Salt water for a toy's fuel cell is kept in a small syringe barrel on the toy's back. The child must see the level. Required: 60,000 a year.

Axial positions are from the open end:
- Piston: a flexible cup, sealing in any bore from 13.5 to 14.6 mm. Its rounded nose travels from 8.5 to 37.5 mm. At least 4 ml must be delivered.
- Outlet tube: silicone, 4 mm outside and 2 mm bore, on the axis, its end at 43.5 mm.
- The barrel lies in an open channel 18.3 mm wide.
- A slot 18.5 mm wide, from -0.15 to 5.15 mm, holds the open end.
- At 19.0 mm a pocket on either side, reaching 13.5 mm from the axis, clips round a 4 mm lug. The barrel rocks slightly as it goes in.
- If the outlet is blocked, the piston can push with 48 N.

Visible liquid and a smooth bore point to a clear moulding. ABS in its clear grade is tough enough for the lugs to be snapped in. The barrel is 18 mm outside, with a bore of 14.5 mm. The core that forms the bore has to pull out, so the bore tapers by 0.52 degrees to 13.8 mm, which the piston's lip can follow. Over 29 mm of travel that delivers about 4.6 ml. The mouth is 0.8 mm wider, to lead the piston in.

A squared foot 5 mm long fills the slot. Two round lugs carry the piston's push and let the barrel rock as they clip in. With 24 N at its very tip, a lug sees about 16 MPa. Each is cored with a 1.8 mm hole, so that it does not sink.

The outlet is a spigot 8 mm long. It is 2.6 mm across, with a 2.85 mm barb and a 0.8 mm bore.

The part in CadQuery (millimetres):

```python
"""Tank. z runs along its axis toward the outlet; the open end lies at z = 2.5, so each z is 2.5 more than the brief's position."""

from math import radians, tan
import cadquery as cq

DRAFT = 0.6
NIPPLE_D, NIPPLE_BARB, NIPPLE_NOSE, NOSE_L, NIPPLE_BORE = 2.6, 2.85, 1.9, 1.8, 0.8  # the nose enters the slack tube
TANK_R, TANK_BASE, TANK_FOOT, TANK_TOP, TANK_NECK, TANK_NIPPLE = 9, 2.5, 7.5, 42, 46, 8
LUG_Z, LUG_D, LUG_X = 21.5, 4, 13
BORE_D, BORE_TOP, BORE_DRAFT = 14.5, 40, 0.52  # the bore of a 10 ml syringe, which the piston is sized for


def turned(points, corner, radius):
    """A half section (radius, height) revolved about z, with one corner rounded."""
    profile = (
        cq.Sketch()
        .polygon([*points, points[0]])
        .vertices(cq.selectors.NearestToPointSelector((*corner, 0)))
        .fillet(radius)
    )
    return cq.Workplane("XZ").placeSketch(profile).revolve(360, (0, 0, 0), (0, 1, 0))


def nipple():
    """A barbed spigot for the silicone tube 4 x 2, which stretches over it."""
    r, barb = NIPPLE_D / 2, TANK_NIPPLE - NOSE_L
    return (
        cq.Workplane("XZ", origin=(0, 0, TANK_NECK))
        .polyline([(0, -0.2), (r, -0.2), (r, barb), (NIPPLE_BARB / 2, barb),
                   (NIPPLE_NOSE / 2, TANK_NIPPLE), (0, TANK_NIPPLE)])
        .close()
        .revolve(360, (0, 0, 0), (0, 1, 0))
    )


def tank_room():
    """The bore, with a lead-in for the piston."""
    r, top = BORE_D / 2, TANK_NECK + TANK_NIPPLE
    end = r - (BORE_TOP - TANK_BASE) * tan(radians(BORE_DRAFT))
    points = [(0, TANK_BASE), (r + 0.4, TANK_BASE), (r - 0.01, TANK_BASE + 1), (end, BORE_TOP),
              (1.5, BORE_TOP), (0.95, BORE_TOP + 1), (0.9, TANK_NECK - 1.6),
              (NIPPLE_BORE / 2, TANK_NECK - 0.8), (NIPPLE_BORE / 2, top), (0, top)]
    return turned(points, (end, BORE_TOP), 4)


def foot():
    """A square foot with rounded corners and draft to both sides of its parting."""
    width = 2 * (TANK_R + 0.1)
    corners = cq.Workplane("XY").rect(width + 0.2, width).extrude(10).edges("|Z").fillet(4.5)
    return (
        cq.Workplane("XZ", origin=(0, 0, (TANK_BASE + TANK_FOOT) / 2))
        .rect(width, TANK_FOOT - TANK_BASE)
        .extrude(width / 2, both=True, taper=DRAFT)
        .intersect(corners)
    )


def lugs():
    """Two round pins, each with a lead-in and a tapered core at its end."""
    r, lead = LUG_D / 2, 0.3
    return (
        cq.Workplane("XZ", origin=(0, 0, LUG_Z))
        .polyline([(TANK_R - 1, 0), (TANK_R - 1, r), (LUG_X - lead, r), (LUG_X, r - lead),
                   (LUG_X, 1.8 / 2), (TANK_R + 0.3, 1.7 / 2), (TANK_R + 0.3, 0)])
        .close()
        .revolve(360, (0, 0, 0), (1, 0, 0))
        .mirror("YZ", union=True)
    )


def make_tank():
    shoulder = (TANK_R, TANK_TOP - 1.9)
    points = [(0, TANK_BASE), (TANK_R, TANK_BASE), shoulder,
              (2.15, TANK_TOP), (2.05, TANK_NECK - 0.05), (0, TANK_NECK)]
    return (
        turned(points, shoulder, 7)
        .union(nipple())
        .union(foot())
        .union(lugs())
        .cut(tank_room())
    )


result = make_tank()
```
